Background: a lifting robot's forearm is a round tube that hangs below its elbow on a flat plate. This part joins the two. Datum: the tube's axis and its upper end.

- Tube: 60 mm outside, 56 inside, with four screw holes 20 mm below its end, at 45° to the plate's face.
- Plate: its face lies 24 mm outboard of the axis and reaches from 0 to 56 mm above the tube's end. It is 17 mm thick there and has four countersunk holes for M6, 11 mm to each side, at 9 and 33 mm height.
- A printed cover rests 34 mm behind the axis, with one M4 screw 18 mm up. Inside it there is a radius of 48 mm.
- A sensor lead of 2.4 mm passes from the tube to the elbow.
- Upper arm: 90 mm round. Its axis meets the tube's at the elbow's axis, 140 mm above the tube's end. At full bend it stands in front of the tube, 50° from it.
- Load: 330 N outward, 450 mm below the tube's end and 68 mm inboard of its axis. Half of a 40 kg load hangs there too: 196 N, straight across the tube when the forearm is level.
- The same piece should serve left and right arms. 100 a year.

The squeeze bends the joint with 330 N × 0.45 m = 149 N m. With the forearm level, the weight bends it across that with 196 N × 0.45 m = 88 N m, which makes 173 N m together. Everything follows from passing that from a flat face into a tube.

Below, a spigot of 55.8 mm slides 40 mm into the tube and takes four radial M5. Its 44 mm bore leaves a wall of 5.9 mm, and the stress at the screw holes is about 19 MPa. Above, a block 52 mm high lies flat on the plate. The squeeze tries to open that joint at the top, with about 2.1 kN on each upper M6, and the weight's twist adds 0.2 kN on one side. So the wall there is 19 mm thick, for 13 mm of engagement. The weight also turns the block on the plate, with 196 N × 0.47 m = 92 N m. The screws stand 16 mm from their middle, so at a friction of 0.15 each must clamp with about 10 kN: they must be of class 10.9.

At full bend the upper arm passes the block's top front edge with only 0.6 mm to spare, so the block can't be higher.

The rest is hollowed from both ends, leaving sides of 8 mm and a floor with an opening of 22 × 38 mm for the lead. The M4 thread goes through both sides, so the piece can be turned round for the other arm.

It is milled from a block of 7075, from both ends.

CAD program (CadQuery, mm):

```python
"""Forearm root, as it stands in the left arm: x outboard, y to the rear, z up.
z = 0 is the elbow's axis; the tube's upper end lies at z = -140."""

import math
import cadquery as cq

ARM_FACE = 30
FORE_PLATE = (ARM_FACE + 1, 41)
ROOT_X = 24
ROOT_W = 34
ROOT_Z = (-88, -140)
FORE_TUBE = (60, 56)
SPIGOT_L = 40
SPIGOT_BORE = 44

PITCH = {6: 1}
POINT = math.tan(math.radians(31))  # of a 118 degree drill

r, low = FORE_TUBE[1] / 2, ROOT_Z[1] - SPIGOT_L


def oblong(u0, u1, v0, v1, radius, bottom):
    """A pocket with rounded corners, from the bottom up to z = 0."""
    return (
        cq.Workplane("XY", origin=((u0 + u1) / 2, (v0 + v1) / 2, bottom))
        .rect(u1 - u0, v1 - v0)
        .extrude(-bottom)
        .edges("|Z")
        .fillet(radius)
    )


# block
root = (
    cq.Workplane("XY", origin=((ROOT_X - r) / 2, 0, ROOT_Z[1]))
    .rect(ROOT_X + r, 2 * ROOT_W)
    .extrude(ROOT_Z[0] - ROOT_Z[1])
    .edges("|Z and >X")
    .fillet(9)
    .edges("|Z and <X")
    .fillet(20)
)

# spigot
spigot = (
    cq.Workplane("XY", origin=(0, 0, low))
    .circle(r - 0.1)
    .extrude(SPIGOT_L)
    .faces("<Z")
    .chamfer(1)
)
bore = cq.Workplane("XY", origin=(0, 0, low)).circle(SPIGOT_BORE / 2).extrude(SPIGOT_L - 4)

root = (
    root.union(spigot)
    .cut(bore)
    .cut(oblong(-17, 5, -19, 19, 10.5, low))
    .cut(oblong(-17, 5, 8 - ROOT_W, ROOT_W - 8, 10.5, ROOT_Z[1] + 6))
)

# M6 lap screws: blind tapped holes with their run-out
d, length = 6, 30
core = d / 2 - PITCH[d] / 2
thread = FORE_PLATE[1] - length - 2 * PITCH[d]
end = thread - 2 * PITCH[d]
lap_hole = (
    cq.Workplane("XY")
    .polyline([
        (ROOT_X, 0),
        (ROOT_X, d / 2),
        (thread, d / 2),
        (thread, core),
        (end, core),
        (end - core * POINT, 0),
    ])
    .close()
    .revolve(360, (0, 0, 0), (1, 0, 0))
)
for y in (-11, 11):
    for z in (ROOT_Z[0] - 19, ROOT_Z[1] + 9):
        root = root.cut(lap_hole.translate((0, y, z)))

# M5 ring screws, through the spigot's wall
ring_hole = cq.Workplane("YZ", origin=(0, 0, ROOT_Z[1] - SPIGOT_L / 2)).circle(5 / 2).extrude(r + 1, both=True)
for angle in (45, 135):
    root = root.cut(ring_hole.rotate((0, 0, 0), (0, 0, 1), angle))

# M4 cover screws, through both side walls
cover_hole = cq.Workplane("XZ", origin=(0, 0, -122)).circle(4 / 2).extrude(ROOT_W + 1, both=True)
result = root.cut(cover_hole)
```
